Fixed foot of a palletizing arm, between the floor and the swivel. Datum: floor level on the swivel axis, x forward, y left, in mm.
- Floor: eight M20 anchors at (±306, ±229) and (±229, ±306).
- Swivel reducer: 340 across, face at height 255, sixteen M16 threads on 290, one 12 mm clocking pin 145 behind the axis.
- Cables run from a rear panel (456 × 200, upright at x = -480, centred 125 high) up through the axis, where a tube flange of 158 must pass. Between the panel's box and the pedestal they go through a rubber grommet, pressed into a hole of 110.
- Stop lever, 56 wide and 34 thick, reaching 217 from its pin's axis: 40 mm pin at x = -438, seat height 226, swings 23° each way. Its pin takes 270 kN sideways in a crash. The turret's block then pushes the lever's end with up to 395 kN, and the lever bends at its knee, 90 from the pin, over the iron beside it, which takes 395 + 270 = 665 kN.
- Switch M12×1 upright at (-20, 267), face at 230.5.
- The turret turns above 262; a block under it sweeps radii 244 to 301 down to 232.
- Tipping moment 20 kN m. Dust and splashes. 200 a year.

The base joins a round reducer, a square floor pattern and a wiring box, so I cast it in one piece. Ductile iron takes the stop's blow without cracking, and 200 a year pays for a pattern.

Only four corner feet are milled to touch the floor; the plate between them stays 8 mm clear. The pedestal's wall grows from about 15 mm to 33 under the flange, where the moment enters. Sixteen M16 go up from inside, each with 4 × 20 / (16 × 0.29) = 17 kN at most. A recess 4 deep centres the reducer, so the pin gets a radial slot and only clocks it.

The lever's pin stands 55 deep in a boss inside the box. The lever loads it 17 above the seat, so the pin also tilts in its bore: the mouth would see 270,000 / (40 × 55) × (1 + 6 × 44.5 / 55) = 720 MPa if nothing gave. The iron yields there until the upper 35.3 mm press one way and the lower 19.7 the other, at 270,000 / (40 × (35.3 - 19.7)) = 433 MPa. Ductile iron bears about 600, so the bore holds.

The lever swings in a notch in the box's top. In a crash it bends over the notch's wall, which offers about 30 × 29 mm beside the knee: 665,000 / (30 × 29) = 764 MPa. That is over 600, so the worst crash dents the wall's edge. The iron behind it, 111 × 74 mm at the notch's floor, holds with 665,000 / (111 × 74) = 81 MPa in shear. After a crash the edge must be looked at before the arm runs again. A cast bulkhead separates the box from the open pedestal, and the cables' grommet fills its 110 opening. A side barrel, bored 68, holds the switch and gives access to its wiring.

CAD program (FreeCAD, mm):

```python
"""Base."""

import math
import FreeCAD as App
import Part
from FreeCAD import Vector

DRAFT = 1.2
STOCK = 4                        # on machined faces of castings
LEAD_IN = 1
SLIP = 0.04                      # play of the clocking pin across its slot
HEADROOM = 12                    # a milled face is cleared so far above itself
PITCH = {3: 0.5, 4: 0.7, 5: 0.8, 6: 1, 8: 1.25, 10: 1.5, 12: 1.75, 16: 2, 20: 2.5, 24: 3}
TAP_DRILL = {3: 2.5, 4: 3.3, 5: 4.2, 6: 5, 8: 6.8, 10: 8.5, 12: 10.2, 16: 14, 20: 17.5, 24: 21}
CLEARANCE = {3: 3.4, 4: 4.5, 5: 5.5, 6: 6.6, 8: 9, 10: 11, 12: 13.5, 16: 17.5, 20: 23}
COUNTERBORE = {5: 10, 6: 11, 8: 15, 10: 18, 12: 20, 16: 26, 20: 33}
WAYS = {"+X": (1, 0, 0), "-X": (-1, 0, 0), "+Y": (0, 1, 0), "-Y": (0, -1, 0), "+Z": (0, 0, 1), "-Z": (0, 0, -1)}


def facing(way, x=0, y=0, z=0):
    """The placement at a point whose z axis looks that way."""
    z_dir = Vector(*WAYS[way])
    x_dir = Vector(0, WAYS[way][0], 0) if "X" in way else Vector(1, 0, 0)
    return App.Placement(Vector(x, y, z), App.Rotation(x_dir, z_dir.cross(x_dir), z_dir, "ZXY"))


def moved(x, y, z):
    return App.Placement(Vector(x, y, z), App.Rotation())


def shifted(a, b):
    return (a[0] + b[0], a[1] + b[1])


def polar(radius, angle):
    return (radius * math.cos(math.radians(angle)), radius * math.sin(math.radians(angle)))


def bolt_circle(diameter, count, start=0):
    return [polar(diameter / 2, start + 360 * k / count) for k in range(count)]


def grid(length, width):
    return [(x * length / 2, y * width / 2) for x, y in ((1, 1), (-1, 1), (-1, -1), (1, -1))]


def corners(*points):
    """The circles that round a polygon's corners (x, y, radius), taken anticlockwise."""
    circles = []
    for before, (x, y, r), after in zip(points[-1:] + points[:-1], points, points[1:] + points[:1]):
        a, b = (Vector(p[0] - x, p[1] - y, 0).normalize() for p in (before, after))
        centre = Vector(x, y, 0) + (a + b).normalize() * (r / math.sin(a.getAngle(b) / 2))
        circles.append((centre.x, centre.y, math.copysign(r, b.cross(a).z)))
    return circles


def oblong(x0, y0, x1, y1, r):
    return corners((x0, y0, r), (x1, y0, r), (x1, y1, r), (x0, y1, r))


def centred(size, r):
    return oblong(-size[0] / 2, -size[1] / 2, size[0] / 2, size[1] / 2, r)


def tangent(a, b):
    """The angle of the outward normal where a belt runs from circle a to circle b."""
    dx, dy = b[0] - a[0], b[1] - a[1]
    return math.degrees(math.atan2(dy, dx) - math.acos((a[2] - b[2]) / math.hypot(dx, dy)))


def belt(circles, inset=0, z=0):
    """The wire of a belt that runs anticlockwise round circles (x, y, r); it runs against those whose r is negative."""
    if len(circles) == 1:
        x, y, r = circles[0]
        return Part.Wire([Part.makeCircle(r - inset, Vector(x, y, z))])
    normals = [tangent(a, b) for a, b in zip(circles, circles[1:] + circles[:1])]
    circles, edges = [(Vector(x, y, z), r - inset) for x, y, r in circles], []
    for k, (centre, r) in enumerate(circles):
        sweep = (normals[k] - normals[k - 1]) % 360 - (360 if r < 0 else 0)
        arc = [centre + Vector(*polar(r, normals[k - 1] + sweep * f), 0) for f in (0, 0.5, 1)]
        following, radius = circles[(k + 1) % len(circles)]
        edges += [Part.Arc(*arc).toShape(),
                  Part.LineSegment(arc[2], following + Vector(*polar(radius, normals[k]), 0)).toShape()]
    return Part.Wire(edges)


def slab(circles, low, high, parting, edge=0, inset=0, draft=DRAFT):
    """A cast wall from low to high, drafted away from the parting, with its far edges rounded."""
    parting = min(max(parting, low), high)
    ends = [end for end in (low, high) if end != parting]
    halves = []
    for end in ends:
        taper = abs(end - parting) * math.tan(math.radians(draft))
        halves.append(Part.makeLoft([belt(circles, inset, parting), belt(circles, inset + taper, end)], True, True))
    part = halves[0] if len(halves) == 1 else halves[0].fuse(halves[1]).removeSplitter()
    if edge:
        part = part.makeFillet(edge, [e for e in part.Edges if any(abs(e.CenterOfMass.z - end) < 1e-4 for end in ends)])
    return part


def dish(circles, floor, mouth, edge):
    """A cast pocket, drafted from its mouth to its rounded floor."""
    return slab(circles, min(floor, mouth), max(floor, mouth), mouth, edge, draft=2)


def disc(d, x=0, y=0):
    return [(x, y, d / 2)]


def prism(circles, on, length, inset=0):
    """An outline on a plane, drawn straight through that length."""
    return Part.Face(belt(circles, inset)).extrude(Vector(0, 0, length)).transformed(on.toMatrix())


def revolved(points):
    """A solid of revolution about Z from (radius, z) points."""
    outline = Part.makePolygon([Vector(r, 0, z) for r, z in points + points[:1]])
    return Part.Face(outline).revolve(Vector(0, 0, 0), Vector(0, 0, 1), 360)


def radius_arc(start, end, radius):
    """An arc in the XZ plane; it bulges to the left of its chord, or to the right if the radius is negative."""
    a, b = Vector(start[0], 0, start[1]), Vector(end[0], 0, end[1])
    chord = b - a
    sagitta = abs(radius) - math.sqrt(radius ** 2 - (chord.Length / 2) ** 2)
    side = Vector(-chord.z, 0, chord.x).normalize()
    return Part.Arc(a, (a + b) * 0.5 + side * math.copysign(sagitta, radius), b).toShape()


def seat(plane, pad, bores):
    """A milled face of diameter pad on a plane, and the bores (diameter, depth) under it."""
    points = [(0, HEADROOM), (pad / 2, HEADROOM), (pad / 2, 0), (bores[0][0] / 2 + LEAD_IN, 0)]
    z = LEAD_IN
    for d, depth in bores:
        points += [(d / 2, -z), (d / 2, -depth)]
        z = depth
    return [revolved(points + [(0, -z)]).transformed(plane.toMatrix())]


def flat(plane, length, width):
    """A milled rectangular face."""
    return prism(centred((length, width), 10), plane, HEADROOM)


def slot(plane, ends, depth):
    """A milled slot under a plane, round the circles at its two ends."""
    return [prism(ends, plane * moved(0, 0, -depth), depth + 1)]


def holes(plane, spots, d, depth, kind="drill", head=()):
    """Holes under a plane. kind: drill, ream, tap (blind) or tap through; head: a counterbore's diameter and depth."""
    r = d / 2
    if head:
        points = [(0, HEADROOM), (head[0] / 2, HEADROOM), (head[0] / 2, -head[1]), (r, -head[1]), (r, -depth)]
    else:
        points = [(0, HEADROOM), (r, HEADROOM), (r, -depth)]
    if kind == "tap":
        drill = TAP_DRILL[d] / 2
        points += [(drill, -depth), (drill, -depth - math.ceil(2 * PITCH[d]))]
    tip = r / math.tan(math.radians(59)) if kind == "ream" else 0
    hole = revolved(points + [(0, points[-1][1] - tip)])
    return [hole.transformed((plane * moved(x, y, 0)).toMatrix()) for x, y in spots]


def tapped(plane, spots, size, grip):
    """Blind threads for screws that go in by grip."""
    return holes(plane, spots, size, math.ceil(grip + 2 * PITCH[size]), "tap")


# the two-stage cycloidal reducer that the base carries
RV_CARRIER_D = 340
RV_OUTPUT_BOLTS = bolt_circle(290, 16, 11.25)
RV_DOWEL = ((-145, 0), 12, 36)   # spot, diameter and length of the pin that clocks the output
CARRIER_RECESS = 4
DOWEL_FLOAT = 1                  # each way along the radius, in its slot
SWIVEL_FACE = 255


def dowel_slot(plane):
    """A spigot centres what is bolted to a carrier, so the dowel only clocks it, in a slot along the radius"""
    (x, y), d, length = RV_DOWEL
    radius, angle = math.hypot(x, y), math.degrees(math.atan2(y, x))
    return slot(plane, [(*polar(radius + side * DOWEL_FLOAT, angle), (d + SLIP) / 2) for side in (-1, 1)], length / 2 + 2)


FOOT_FRONT, FOOT_REAR, FOOT_WIDE, FOOT_NARROW, WAIST = 343.5, -332.2, 340, 331, 298
FOOT_PAD, PLATE_TOP, FOOT_TOP, SPOT_FACE = 8, 34, 40, 2
ANCHOR_FAR, ANCHOR_NEAR = 306, 229
ANCHORS = grid(2 * ANCHOR_FAR, 2 * ANCHOR_NEAR) + grid(2 * ANCHOR_NEAR, 2 * ANCHOR_FAR)
EYE_BOLTS = grid(2 * ANCHOR_FAR, 2 * ANCHOR_FAR)
BASE_FLANGE_D, BASE_FLANGE_LOW, BASE_TOP = 430, 222, SWIVEL_FACE + CARRIER_RECESS
BASE_OPENING, BASE_WALL = 526, 16
BOX_REAR, BOX_FRONT, BOX_HALF, BOX_TOP = -480, -325, 240, 255
TUNNEL_HALF, TUNNEL_TOP = 150, 200
PANEL_HEIGHT, BOX_MOUTH = 125, (404, 144)
PANEL_SCREWS = [(y, z) for y in (-216, -72, 72, 216) for z in (-88, 88)]
RECESS, RECESS_Y, RECESS_HEIGHT = (38, 118), 182, 109
RECESS_FLOOR, RECESS_WALL = -362, 12              # both recesses in the connector box's front are cast blind
BARREL_AT, BARREL_D, BARREL_BORE, BARREL_END = (-20, 180), 96, 68, 328
BARREL_SCREWS = bolt_circle(82, 4, 45)
SWITCH_Y = 267
SWITCH_SEAT = 2
BULKHEAD_X, BULKHEAD_D, BULKHEAD_HEIGHT = -262, 110, 112      # the wall that shuts the connector box off from the pedestal
LEVER_X, LEVER_SEAT, NOTCH_FLOOR = -438, 226, 224
LEVER_KNEE = 90
LEVER_HALF = 28
BUFFER_D = 24
LEVER_SWING, NOTCH_SWING = 22.8, 25.8
LEVER_PIN_D, LEVER_PIN_DEPTH = 40, 56
LEVER_BOSS_LOW = LEVER_SEAT - LEVER_PIN_DEPTH - 8
BUFFER_ALONG = 44                # where the lever's flank meets a buffer
BUFFER_ACROSS = BUFFER_D / 2 + LEVER_HALF
BUFFERS = [polar(math.hypot(BUFFER_ALONG, BUFFER_ACROSS), side * (LEVER_SWING + math.degrees(math.atan2(BUFFER_ACROSS, BUFFER_ALONG)))) for side in (1, -1)]
NOTCH_EDGE = LEVER_HALF + 1      # the drafted wall's mouth, from the lever's middle
NOTCH = [(LEVER_X, 0, NOTCH_EDGE), *[(*shifted((LEVER_X, 0), polar(150, side * NOTCH_SWING)), NOTCH_EDGE) for side in (-1, 1)]]
NOTCH_END, NOTCH_HALF = LEVER_X + polar(LEVER_KNEE, NOTCH_SWING)[0] - polar(LEVER_HALF, NOTCH_SWING)[1], 122      # past the knee it opens out, for the lever to bend into
BASE_HALF = [(WAIST, 100, 30), (FOOT_FRONT, 180, 35), (FOOT_FRONT, FOOT_WIDE, 36), (200, FOOT_WIDE, 25), (165, 286, 12), (0, 370, 300),
             (-165, 286, 12), (-198, FOOT_NARROW, 25), (FOOT_REAR, FOOT_NARROW, 26), (FOOT_REAR, 230, 6), (-380, 230, 6)]
BASE_PLAN = corners(*[(x, -y, r) for x, y, r in BASE_HALF[::-1]], *BASE_HALF)
BOX_PLAN = corners((BOX_REAR - 30, -BOX_HALF, 26), (-352, -BOX_HALF, 26), (BOX_FRONT, -130, 40), (BOX_FRONT, 130, 40), (-352, BOX_HALF, 26), (BOX_REAR - 30, BOX_HALF, 26))


def base_body():
    base = slab(BASE_PLAN, FOOT_PAD, PLATE_TOP, FOOT_PAD, edge=3)
    for x, y in grid(2, 2):
        far_x, far_y = (FOOT_FRONT - 5, FOOT_WIDE - 5) if x > 0 else (-FOOT_REAR - 5, FOOT_NARROW - 5)
        foot = [(far_x, far_y, 31 if x > 0 else 21), (205, far_y, 26), (205, 270, 12), (270, 205, 12), (far_x, 205, 26)]
        foot = corners(*[(x * a, y * b, r) for a, b, r in (foot if x * y > 0 else foot[::-1])])
        base = base.fuse(slab(foot, -STOCK, FOOT_TOP, FOOT_PAD + 1)).removeSplitter()

    outline = Part.Wire([
        Part.makePolygon([Vector(0, 0, FOOT_PAD + 2), Vector(292, 0, FOOT_PAD + 2), Vector(291, 0, PLATE_TOP - 1)]),
        radius_arc((291, PLATE_TOP - 1), (245, 76), 56),
        Part.LineSegment(Vector(245, 0, 76), Vector(237, 0, 126)).toShape(),
        radius_arc((237, 126), (203, BASE_FLANGE_LOW), -290),
        Part.makePolygon([Vector(203, 0, BASE_FLANGE_LOW), Vector(BASE_FLANGE_D / 2, 0, BASE_FLANGE_LOW),
                          Vector(BASE_FLANGE_D / 2 - 1, 0, BASE_TOP + STOCK), Vector(0, 0, BASE_TOP + STOCK),
                          Vector(0, 0, FOOT_PAD + 2)])])
    pedestal = Part.Face(outline).revolve(Vector(0, 0, 0), Vector(0, 0, 1), 360)
    base = base.fuse(pedestal).removeSplitter()

    base = base.fuse(slab(BOX_PLAN, FOOT_PAD, BOX_TOP, FOOT_PAD, edge=8)).removeSplitter()
    base = base.cut(prism(oblong(-300, -20, 300, 300, 1), facing("-X", BOX_REAR), 40)).removeSplitter()
    tunnel = slab(oblong(BOX_FRONT - 30, -TUNNEL_HALF, -90, TUNNEL_HALF, 20), FOOT_PAD + 4, TUNNEL_TOP, FOOT_PAD, edge=14)
    base = base.fuse(tunnel).removeSplitter()
    base = base.fuse(prism(disc(BARREL_D), facing("-Y", BARREL_AT[0], BARREL_END, BARREL_AT[1]), 150)).removeSplitter()

    bays = [disc(2 * LEVER_HALF + 10, LEVER_X, 0), oblong(NOTCH_END, -NOTCH_HALF, BOX_FRONT + 30, NOTCH_HALF, 10), *[disc(BUFFER_D + 12, LEVER_X + x, y) for x, y in BUFFERS]]
    base = base.cut([dish(outline, NOTCH_FLOOR, BOX_TOP + 5, edge=3) for outline in (NOTCH, *bays)]).removeSplitter()
    base = base.fuse(slab(disc(2 * LEVER_HALF - 4, LEVER_X, 0), NOTCH_FLOOR - 2, LEVER_SEAT + STOCK, 0)).removeSplitter()
    recesses = [prism(centred(RECESS, 12), facing("+X", RECESS_FLOOR, side * RECESS_Y, RECESS_HEIGHT), 40) for side in (1, -1)]
    return base.cut(recesses).removeSplitter()


def base_room():
    """The hollow of the pedestal, the tunnel, the connector box and the switch barrel."""
    wall, floor = BASE_WALL, FOOT_PAD + BASE_WALL
    room = revolved([(0, -30), (BASE_OPENING / 2 - 1, -30), (BASE_OPENING / 2, FOOT_PAD), (246, 34), (231, 70), (222, 126), (208, 172), (170, BASE_FLANGE_LOW), (0, BASE_FLANGE_LOW)])
    tunnel = slab(oblong(BOX_FRONT - 40, wall - TUNNEL_HALF, -60, TUNNEL_HALF - wall, 16), floor + 2, TUNNEL_TOP - wall, 0, edge=8)
    room = room.fuse(tunnel).removeSplitter()

    box = slab(BOX_PLAN, floor, BOX_TOP - wall, 0, edge=6, inset=wall)
    box = box.cut(prism(oblong(-300, -20, 300, 300, 1), facing("-X", BOX_REAR + 22), 60)).removeSplitter()
    box = box.cut(prism(oblong(-NOTCH_HALF - wall, NOTCH_FLOOR - 20, NOTCH_HALF + wall, 300, 12), facing("+X", BOX_REAR), 200)).removeSplitter()
    room = room.fuse(box).removeSplitter()

    bulkhead = facing("+X", BULKHEAD_X, 0, BULKHEAD_HEIGHT)
    shut = prism(centred((2 * TUNNEL_HALF, 2 * (BULKHEAD_HEIGHT - floor)), 1), bulkhead, wall)
    room = room.cut(shut.cut(prism(disc(BULKHEAD_D), bulkhead, wall))).removeSplitter()
    for side in (1, -1):
        behind = facing("+X", RECESS_FLOOR - RECESS_WALL, side * (RECESS_Y + wall), RECESS_HEIGHT)
        room = room.cut(prism(centred((RECESS[0] + 2 * wall, RECESS[1]), 12), behind, 50, inset=-RECESS_WALL)).removeSplitter()
    room = room.fuse(prism(centred(BOX_MOUTH, 20), facing("+X", BOX_REAR - 20, 0, PANEL_HEIGHT), 60)).removeSplitter()
    room = room.fuse(prism(disc(BARREL_BORE), facing("-Y", BARREL_AT[0], BARREL_END + 20, BARREL_AT[1]), 180)).removeSplitter()
    boss = prism(oblong(LEVER_X - 30, -42, LEVER_X + 38, 42, 24), facing("+Z", z=LEVER_BOSS_LOW), LEVER_PIN_DEPTH)
    return room.cut(boss).removeSplitter()


base = base_body().cut(base_room()).removeSplitter()

for cutters in (
    # reducer seat
    seat(facing("+Z", z=BASE_TOP), BASE_FLANGE_D + 4, ((RV_CARRIER_D, CARRIER_RECESS), (196, BASE_TOP - BASE_FLANGE_LOW + 1))),
    # lever seat
    seat(facing("+Z", LEVER_X, 0, LEVER_SEAT), 2 * LEVER_HALF, ((LEVER_PIN_D, LEVER_PIN_DEPTH),)),
    dowel_slot(facing("+Z", z=SWIVEL_FACE)),
    # foot pads
    [flat(facing("-Z", x, y, 0), 152, 152) for x, y in grid(540, 540)],
    # carrier bolts
    holes(facing("-Z", z=BASE_FLANGE_LOW), RV_OUTPUT_BOLTS, CLEARANCE[16], 34, head=(COUNTERBORE[16], 3)),
    # anchor holes
    holes(facing("+Z", z=FOOT_TOP), ANCHORS, CLEARANCE[20], FOOT_TOP + 1, head=(COUNTERBORE[20], SPOT_FACE)),
    # eye bolts
    holes(facing("+Z", z=FOOT_TOP), EYE_BOLTS, 20, FOOT_TOP + 1, "tap through", head=(42, SPOT_FACE)),
    # dowel holes
    holes(facing("+Z", z=FOOT_TOP), [(270, -270), (-270, 270)], 16, FOOT_TOP + 1, "ream"),
    # buffers
    holes(facing("+Z", LEVER_X, 0, NOTCH_FLOOR), BUFFERS, 8, 24, "tap through"),
    # panel screws
    tapped(facing("-X", BOX_REAR, 0, PANEL_HEIGHT), PANEL_SCREWS, 6, 11),
    # barrel screws
    tapped(facing("+Y", BARREL_AT[0], BARREL_END, BARREL_AT[1]), BARREL_SCREWS, 5, 10),
    # side ports, for taper plugs DIN 906 M12x1.5
    holes(facing("-Y", -426, 4 - BOX_HALF, 200), [(0, -18), (0, 18)], 12, BASE_WALL + 2, "tap through"),
    # switch
    holes(facing("+Z", BARREL_AT[0], SWITCH_Y, BARREL_AT[1] + BARREL_D / 2), [(0, 0)], 12, 18, "tap through", head=(26, SWITCH_SEAT)),
    # earth studs
    holes(facing("+Z", z=PLATE_TOP), [polar(310, 72), polar(310, -108)], 10, PLATE_TOP, "tap through"),
):
    base = base.cut(cutters)

result = base
Part.show(result)
```
